- One side of the cover where a robot's upper arm tube leaves its shoulder joint. It hides the screws and leaves no edge to catch a hand.
- Joint housing: a barrel of about Ø153 on axis z. Above the tube it narrows: 72 above the tube's axis it is about Ø138, with its centre 3 nearer the tube.
- Tube: Ø96, on axis x, which crosses the barrel's axis 92 above the housing's mouth. The housing's root narrows from Ø120 at the barrel's axis to Ø96 at x 108, where the tube starts.
- Eight screw heads round the tube at x 118 reach a radius of 51.3.
- Fixing: two M3 threads in the housing at x 97, y −7, one about 70 above the tube's axis and one about 68 below. Each is square to the cover's skin: the upper leans about 5° from z, the lower about 17°, with its mouth away from the barrel.
- This piece covers the side y < 0; its partner meets it at y = 0.
- The housings at both ends of the tube are wider than the tube and are fitted first.
- 400 a year.

A closed ring can't pass the housings at the tube's ends, so the cover is split along the tube. This half stops 0.1 mm short of the middle plane. It is moulded in PC-ABS with a 2.5 mm wall, and its mould opens square to the split, which leaves only the two screw holes to drill and the skirt's corners to scrape afterwards.

The shell flares from a collar round the tube to a skirt that saddles the barrel. The collar ends at x 138 with a bore of Ø96.6, 0.3 mm off the tube. Over the screw heads at x 118 the shell stands well clear. The skirt is cut 0.6 mm off the cast barrel above. Below, where the barrel draws in toward its mouth, the gap grows to about 1.4 mm. At the side it ends about 31 mm from the barrel's axis, with rounded corners.

Two edges could catch a hand. The skirt's side edge is 5.6 mm proud of the barrel, and the bare shell would leave a gap of up to 3.4 mm behind it, so a rib 1.5 mm thick inside the edge closes the gap to 0.6 mm. The collar's end is 5 mm proud of the tube. The outer corners of both edges are rounded to 2 mm. Round the skirt's two corners the edge sinks to about 2 mm proud and less, too low for that radius, and the rounding runs out. There the edge is broken by 0.3 mm with a scraper when the flash is trimmed. The partner's designer is asked for the same rib, roundings and scraped corners, so that the two collars meet flush at the split.

Two countersunk holes, 7 mm from the split, hold the half above and below. The screws sit flush, and they hold the shell next to its joint line, where a gap would show.

CAD program (build123d, mm):

```python
"""Lower fairing right. z = 0 is the housing's mouth, so the tube's axis lies at z = 92."""

import math
from functools import cache
from types import SimpleNamespace as Sizes
from build123d import *

SHOULDER_HEIGHT = 152.5
FOREARM_OFFSET, TUBE_OFFSET = 34.5, 184  # beside the base axis
MOUTH = (55, 92, 69, 68, 57, 60)  # seam of each joint: J1 above the bench, the others from the axis that they cross
CAP_WALL = 2.5
BIG_POD = Sizes(mouth=74.5, rows=[(31, 76, 0), (80, 76.5, 0), (130, 74, 1), (168, 68, 3), (193, 58, 6), (207, 44, 7), (213, 24, 7)], seam=(148, 27), crown=(45, 219, 7), scoop=(22, 122, 2.5), screws=(132, -48))
MID_POD = Sizes(mouth=60.5, rows=[(28, 61, 0), (70, 61, 0), (110, 57.5, 1), (146, 51, 3), (168, 43, 5), (180, 32, 6), (185, 17, 6)], seam=(122, 27), crown=(33, 190, 6), scoop=(20, 106, 2), screws=(132, -48))
SMALL_POD = Sizes(mouth=50, rows=[(26, 53.5, 0), (58, 55, 0), (96, 53, 0.5), (130, 48, 2), (156, 39, 3), (170, 28, 4), (175, 15, 4)], seam=(109, 29), crown=(28, 179, 4), scoop=(20, 96, 2), screws=(132, -48))
BLUNT_POD = Sizes(mouth=45.5, rows=[(0, 45.5, 0), (13, 51, 0), (34, 54.5, 0), (62, 54.5, 0), (96, 52.5, 1), (125, 47, 3), (144, 38, 4), (154, 26, 5), (158, 12, 5)], seam=(106, 27), crown=None, scoop=None, screws=(112, -48))
WRIST_POD = Sizes(mouth=45.5, rows=[(28, 48, 0), (62, 51.5, 0), (100, 50, -0.5), (127, 45.5, -2), (146, 38, -1), (155, 27, 0), (158, 16, 0)], seam=(96, 26), crown=(33, 168, 0), scoop=(16, 88, 2), screws=(128, -52))
TUBE_D = 96
LOWER_FAIRING = Sizes(rows=[(26, -84, 70, 77, 2.7), (62, -80, 73, 71, 2.35), (106, -68, 72, 64, 2.1)], top=(138, 53), screws=97)
SKIRT = Sizes(end=35, sides=(-43, 35), slope=40, corner=15)  # the lower fairing's skirt ends in round corners
SIDE_EDGE, RIB, EDGE_ROUND = (30.7, 74), 1.5, 2  # x and y of the skirt's side edge, just inside its trim; the rib that closes the gap behind it; radius on the outer corners of skirt and collar
UPPER_FAIRING = Sizes(rows=[(22, -74, 58, 61, 2.6), (55, -72, 61, 60, 2.3), (96, -62, 61, 58, 2)], top=(120, 52.5), screws=86)
FAIRINGS = {1: LOWER_FAIRING, 2: UPPER_FAIRING}
CLEAR = {2.5: 2.9, 3: 3.4, 4: 4.5, 5: 5.5, 6: 6.6, 8: 9}
BRANCH_Z = (SHOULDER_HEIGHT - MOUTH[0], TUBE_OFFSET - MOUTH[1], TUBE_OFFSET - FOREARM_OFFSET - MOUTH[2], MOUTH[3], -MOUTH[4], MOUTH[5])
PODS = (BIG_POD, BIG_POD, MID_POD, SMALL_POD, BLUNT_POD, WRIST_POD)


def sin(a):
    return math.sin(math.radians(a))


def cos(a):
    return math.cos(math.radians(a))


def tan(a):
    return math.tan(math.radians(a))


def polar(r, a, z=0):
    return Vector(r * cos(a), r * sin(a), z)


def smooth(rows, count):
    """So many rows at even steps of the first size, on a curve through the given ones."""
    rates = [[(v - u) / (b[0] - a[0]) for u, v in zip(a, b)] for a, b in zip(rows, rows[1:])]
    slopes = [rates[0], *([(p + q) / 2 for p, q in zip(a, b)] for a, b in zip(rates, rates[1:])), rates[-1]]
    out = []
    for i in range(count):
        s = rows[0][0] + (rows[-1][0] - rows[0][0]) * i / (count - 1)
        k = max(n for n in range(len(rows) - 1) if rows[n][0] <= s + 1e-9)
        h = rows[k + 1][0] - rows[k][0]
        t = (s - rows[k][0]) / h
        out.append([(1 + 2 * t) * (1 - t) ** 2 * a + t * (1 - t) ** 2 * h * p + t * t * (3 - 2 * t) * b + t * t * (t - 1) * h * q for a, b, p, q in zip(rows[k], rows[k + 1], slopes[k], slopes[k + 1])])
    return out


def oval(x, z0, z1, half, n):
    """A section across x, from z0 to z1 high; n is 2 for an ellipse and more for a fuller one."""
    reach = lambda a: (abs(cos(a)) ** n + abs(sin(a)) ** n) ** (-1 / n)
    points = [Vector(x, half * reach(a) * sin(a), (z0 + z1) / 2 + (z1 - z0) / 2 * reach(a) * cos(a)) for a in range(0, 360, 15)]
    return Wire([Edge.make_spline(points, periodic=True, parameters=list(range(len(points) + 1)))])


def pod_rings(pod, inset, count=16):
    """Radius, lean and z of circles on the pod's belly and dome, inset from its skin."""
    curve = Edge.make_spline([Vector(r, lean, z) for z, r, lean in pod.rows])
    spots = [(curve @ (k / (count - 1)), curve % (k / (count - 1))) for k in range(count)]
    return [p + Vector(-t.Z, 0, t.X).normalized() * inset for p, t in spots]


def hoops(rings):
    """A smooth body through level circles of (radius, lean, z)."""
    return Solid.make_loft([Wire.make_circle(r, Plane((lean, 0, z), x_dir=(-1, 0, 0))) for r, lean, z in rings])


def beyond(plane, size=700):
    """All that lies on the side to which the plane looks."""
    return Solid.make_box(size, size, size, Plane(plane.from_local_coords((-size / 2, -size / 2, 0)), x_dir=plane.x_dir, z_dir=plane.z_dir))


@cache
def fairing_skin(k, inset=0):
    """The fairing round the tube's end at pod k: a skirt that saddles the pod, and a cone."""
    sizes, z = FAIRINGS[k], BRANCH_Z[k]
    top, radius = sizes.top
    rings = [oval(x, z + a + inset, z + b - inset, half - inset, n) for x, a, b, half, n in smooth(sizes.rows, 5)]
    whole = Solid.make_loft(rings) + Solid.make_loft([rings[-1], oval(top - inset + 0.5, z - radius + inset, z + radius - inset, radius - inset, 2)])
    return whole - [beyond(Plane((top - inset + 0.3, 0, 0), z_dir=polar(1, draft))) for draft in (0.7, -0.7)]


UP = Vector(0, 0, 1)


def holes(spots, along, d, depth, through=False, tap=None, sink=None, bore=None, ream=False, above=0):
    """Like holes. tap: the pitch of a thread of diameter d; sink: a countersink's diameter; bore: a counterbore's diameter and depth; above: how far the face rises round the mouth."""
    return [Sizes(at=Vector(p), along=Vector(along).normalized(), d=d, depth=depth, through=through, tap=tap, sink=sink, bore=bore, ream=ream, above=above) for p in spots]


def drill(pattern):
    tools = []
    for h in pattern:
        top, end = -h.above - 0.02, h.depth + 0.02 * h.through
        mouth = [(h.bore[0], top), (h.bore[0], h.bore[1]), (h.d, h.bore[1])] if h.bore else [(h.sink - 2 * top, top), (h.d, (h.sink - h.d) / 2)] if h.sink else [(h.d, top)]
        pilot = [(h.d - h.tap, end), (h.d - h.tap, end + 3 * h.tap)] if h.tap and not h.through else []
        points = [(0, top), *mouth, (h.d, end), *pilot]
        side = Face(Wire.make_polygon([(d / 2, 0, z) for d, z in [*points, (0, points[-1][1])]]))
        tools.append(Plane(h.at, z_dir=h.along).location * Solid.revolve(side, 360, Axis.Z))
    add(tools, mode=Mode.SUBTRACT, clean=False)


def side_plane(k, x=0):
    """Across the branch of pod k; its z runs out along the branch."""
    return Plane((x, 0, BRANCH_Z[k]), x_dir=(0, 0, 1), z_dir=(1, 0, 0))


@cache
def fairing_screws(k):
    """Two beside the split on each side: where they meet the fairing, and their way in."""
    hits = [fairing_skin(k).find_intersection_points(Axis((FAIRINGS[k].screws, y, BRANCH_Z[k]), UP)) for y in (7, -7)]
    return [(point, -normal) for pair in hits for point, normal in sorted(pair, key=lambda hit: hit[0].Z)]


def skirt_trim():
    """All that lies past the lower fairing's skirt, drawn in toward both sides."""
    (low, high), rise = (BRANCH_Z[1] + z for z in SKIRT.sides), 20
    flare = rise * tan(SKIRT.slope)
    with BuildPart() as part:
        with BuildSketch(Plane.XZ) as side:
            Polygon((0, low - flare), (SKIRT.end + rise, low - flare), (SKIRT.end, low), (SKIRT.end, high), (SKIRT.end + rise, high + flare), (0, high + flare), align=None)
            fillet(side.vertices().group_by(Axis.X)[1], SKIRT.corner)
        extrude(amount=82, both=True, taper=3.5)
    return part.part


def skirt_end(side, deep=0, draft=3.5):
    """All that lies past the skirt's side edge, or past a plane so much deeper; draft: how far this leans."""
    x, y = SIDE_EDGE
    return beyond(Plane((x + deep, y * side, 0), z_dir=-polar(1, draft * side)))


@cache
def fairing_core(k):
    """The room inside the fairing, the pod that it saddles and the tube."""
    pod = PODS[k]
    rings = pod_rings(pod, -0.6)
    step = rings[1].Z - rings[0].Z
    saddle = hoops([*(rings[0] - Vector(0.3, 0, step) * n for n in (3, 2, 1)), *rings])
    hollow = fairing_skin(k, CAP_WALL)
    if k == 1:  # the rib stays, and narrows toward the split so that it leaves the mould
        hollow = hollow - [skirt_end(side, RIB, -1) for side in (1, -1)]
    room = hollow + saddle + Solid.make_cylinder(TUBE_D / 2 + 0.3, 20, side_plane(k, FAIRINGS[k].top[0] - 10))
    return room + skirt_trim() if k == 1 else room


def fairing_holes(k, side):
    return [h for at, way in fairing_screws(k) if at.Y * side > 0 for h in holes([at], way, CLEAR[3], CAP_WALL + 0.5, through=True, sink=7, above=0.5)]


k = 1
side = -1

with BuildPart() as part:
    add(fairing_skin(k))
    add(beyond(Plane((0, 0.1 * side, 0), z_dir=(0, -side, 0))), mode=Mode.SUBTRACT)
    add(skirt_end(side), mode=Mode.SUBTRACT)
    ends = part.faces().filter_by(GeomType.PLANE).sort_by(Axis.X)  # the skirt's end, the split and the collar's end
    fillet([e for end in (ends[0], ends[-1]) for e in end.edges().filter_by(GeomType.LINE, reverse=True)], EDGE_ROUND)
    add(fairing_core(k), mode=Mode.SUBTRACT)
    drill(fairing_holes(k, side))

result = part.part
```
